- Base of a small welded cage that protects an acoustic transducer on top of an underwater vehicle.
- Datum: transducer axis, on the flat plastic deck below the cage.
- The transducer's neck is 42 mm in diameter and passes through a 46 mm hole in the deck.
- Six upright 3 mm stainless wires stand on a 26 mm radius, at 0°, 60° and so on. They are welded to this part.
- Deck threads: three M3 on a 32 mm radius, at 30°, 150° and 270°; screw heads are 5.5 mm wide.
- A rope or hand may push the cage's top, 84 mm up, with 100 N from any side.
- Permanent seawater; 12 a year.

The wires are stainless, so the base is 316 as well: it welds to them. In permanent seawater, though, 316 corrodes in crevices, such as those under the ring and the screw heads, and on a plastic deck no anode protects it. The cage as drawn misses that need: before it is made, it must get a zinc anode of its own, clamped to a wire where the coat is left off. The coat must also be left off under the screw heads, or the anode does not reach the screws. Even with no coat, the cage's 0.02 m² would draw about 2 mA at 0.1 A/m², which uses up 22 g of zinc a year, so 30 g, renewed yearly, is enough. The base is a flat ring, laser cut from 3 mm sheet, tumbled, and powder coated after welding.

The bore repeats the deck's 46 mm and leaves 2 mm round the transducer. At 72 mm outside diameter the ring covers the screw heads with 1.25 mm to spare and gives the cage a wide stance. A 100 N push makes 8.4 N m. From a far screw to the opposite rim is 68 mm, so that screw holds about 124 N.

The wires stand in 3.1 mm through holes, which set their places before welding. Only 1.45 mm of metal remains between each hole and the bore, so the weld has to close over it. The screws fall midway between wires, where a key can reach them.

CAD program (CadQuery, mm):

```python
"""Guard foot."""

import cadquery as cq

SONAR_HOLE = 46
GUARD_R = 26
GUARD_BARS = 6
GUARD_FOOT_R = 36
GUARD_T = 3
GUARD_SCREW_R = 32
GUARD_SEAT = 3.1
CLEARANCE = {3: 3.4, 4: 4.5, 5: 5.5, 6: 6.6, 8: 9, 10: 11}


def make_guard_foot():
    """The guard round the acoustic transducer is welded from this ring, six bars, two hoops and a top."""
    return (
        cq.Workplane("XY")
        .circle(GUARD_FOOT_R)
        .circle(SONAR_HOLE / 2)
        .extrude(GUARD_T)
        .faces(">Z")
        .workplane(origin=(0, 0, GUARD_T))
        .polarArray(GUARD_SCREW_R, 30, 360, 3)
        .hole(CLEARANCE[3])
        .faces(">Z")
        .workplane(origin=(0, 0, GUARD_T))
        .polarArray(GUARD_R, 0, 360, GUARD_BARS)
        .hole(GUARD_SEAT)
    )


result = make_guard_foot()
```
